Need: hold the outer ring of a motor shaft's fixed ball bearing in its seat, 1,000 a year. Zero is the bearing's front face; plus is toward the magnet rotor.

- Bearing: 26 mm outside. Its outer ring's face spans 23.3 to 26 mm; its inner ring, up to 19.9 mm across, turns at 4,140 rpm.
- Bearing hub: 37 mm outside, front face at -0.15 mm, so the bearing stands proud. It has three M2 threads, 15.6 mm from the axis at 90, 210 and 330°.
- Shaft: 19.5 mm across here, and 22 mm from +2 mm. It is put in from the front after this part is fixed.
- Rotor: 35.2 mm across, starts at +3 mm and carries strong magnets.
- Motor coils stand round this space with a 39.2 mm bore.
- Thrust toward the rotor: 80 N at peak torque, an estimated 150 N in a stop.

There are only 3 mm between bearing and rotor, so a flat ring is enough: 37.5 mm outside, 23 mm bore and 2 mm thick. That leaves 1.0 mm to the rotor and 0.85 mm to the coils all round.

The 23 mm bore covers the full face of the outer ring, clears the inner ring by 1.5 mm, and lets the 22 mm part of the shaft stand close in front. Because the bearing is 0.15 mm proud, the ring should press on it before it can touch the hub. The clamp is not yet certain: a standard bearing may be 0.12 mm narrow and its seat 0.04 mm too deep, and together they miss contact by 0.01 mm. The hub's front face must go back to -0.2 mm before it is made, which leaves the bearing at least 0.04 mm proud.

Three M2 screws share the 150 N, 50 N each. Their heads are countersunk, since a cap head would meet the rotor.

I choose 304 stainless because it is practically non-magnetic and lies next to the magnets. The outline is two circles, so it is laser-cut without tooling, then drilled and countersunk in a jig, and tumbled. The thickness is that of stock sheet, 2 mm: a ring of 1.9 mm would need 0.1 mm ground off, since neither the laser nor tumbling thins it.

The hub belongs to another part, whose designer I ask for the face at -0.2 mm; the model here has only the ring.

The model, in build123d:

```python
"""Bearing retainer.

z = 0 is the front face, toward the rotor; +z runs to the rear, toward the bearing, against the brief's plus.
"""

from build123d import *

CLEARANCE = {2: 2.4, 2.5: 2.9, 3: 3.4}


def around(count, first=0):
    return [first + k * 360 / count for k in range(count)]


RETAINER_D = 37.5
RETAINER_BORE_D = 23
RETAINER_T = 2  # stock sheet
RETAINER_SCREW_R, RETAINER_SCREW_ANGLES = 15.6, around(3, 90)


def from_rear(r, angles, z):
    """Places on a bolt circle that look to the rear."""
    return [Rot(0, 0, a) * Pos(r, 0, z) for a in angles]


def from_front(r, angles, z):
    return [place * Rot(180, 0, 0) for place in from_rear(r, angles, z)]


def sink_d(thread):
    """ISO 10642 head."""
    return 2.24 * thread


def retainer_outline():
    with BuildSketch() as plate:
        Circle(RETAINER_D / 2)
        Circle(RETAINER_BORE_D / 2, mode=Mode.SUBTRACT)
    return plate.sketch


with BuildPart() as retainer:
    extrude(retainer_outline(), RETAINER_T)
    with Locations(*from_front(RETAINER_SCREW_R, RETAINER_SCREW_ANGLES, 0)):
        CounterSinkHole(CLEARANCE[2] / 2, sink_d(2) / 2, counter_sink_angle=90)

result = retainer.part
```
